Behind a robot's pedestal, a small shelf holds up the cables from the control cabinet. Two of these parts, one at each side, carry the shelf. That makes 600 a year.

- The pedestal is an upright steel shell, 1,168 mm in outside diameter and 12 mm thick. Measure from its axis and its top rim. Inside the rim, a pad of 562 mm radius stands 33 mm higher than the rim; the parts must stay clear of it.
- The shelf is a plate 8 mm thick, reaching from 700 to 900 mm from the axis and 300 mm wide. Its top is 12 mm above the rim.
- The parts stand against the shelf's side edges, 150 mm either side of its centre line.
- Load: cables and a fitter leaning on the shelf, 1 kN at its outer edge, shared by two.
- Beyond 750 mm from the axis, nothing may hang lower than 100 mm below the rim.
- People brush past it.

A flat 8 mm plate of S235, laser-cut and welded to shell and shelf, does this with no bends. One shape serves both sides.

The inner edge runs 328 mm down the shell, which gives a long weld. At the top, an 18 mm hook lies over the rim and sets the height while the part is welded. From the foot, 25 mm wide, the lower edge slopes out to 740 mm from the axis. From there the plate is 50 mm deep and ends 38 mm below the rim, well inside the limit.

Half the load, 500 N, acts 160 mm beyond the start of that shallow part: 80 N m on 8 × 50² / 6 = 3,333 mm³, or 24 MPa. The lower corners are rounded, 30 mm at the inside bend and 8 mm at the tip, and the edges are brushed for the people who pass. The upper corner at the tip is rounded too, by 3 mm: brushing runs only along the two faces, and would leave a square corner's 8 mm edge sharp. Beside this round the shelf's own corner stands about 1 mm proud, so the shelf's designer is asked to have it ground flush after welding.

The model, in CadQuery:

```python
"""Gusset, drawn lying flat: x runs out from the pedestal's axis, and y up from the shelf's top, which is 12 mm above the rim."""

import math
import cadquery as cq

BRUSHED = 0.25

SHELL_D = 1168
SHELF_HALF = 150
SHELF_OUT = 900
SHELF_RISE = 12
SHELF_PLATE = 8

root = math.sqrt((SHELL_D / 2) ** 2 - SHELF_HALF**2)
part = (
    cq.Workplane("XY")
    .polyline([
        (root - 18, 0),
        (root - 18, -SHELF_RISE),
        (root, -SHELF_RISE),
        (root, -340),
        (root + 25, -340),
        (740, -50),
        (SHELF_OUT, -50),
        (SHELF_OUT, 0),
    ])
    .close()
    .extrude(SHELF_PLATE)
)
for x, y, radius in [(740, -50, 30), (SHELF_OUT, -50, 8), (SHELF_OUT, 0, 3)]:
    corner = cq.selectors.NearestToPointSelector((x, y, SHELF_PLATE / 2))
    part = part.edges("|Z").edges(corner).fillet(radius)

result = part.faces("<Z or >Z").edges().chamfer(BRUSHED)
```
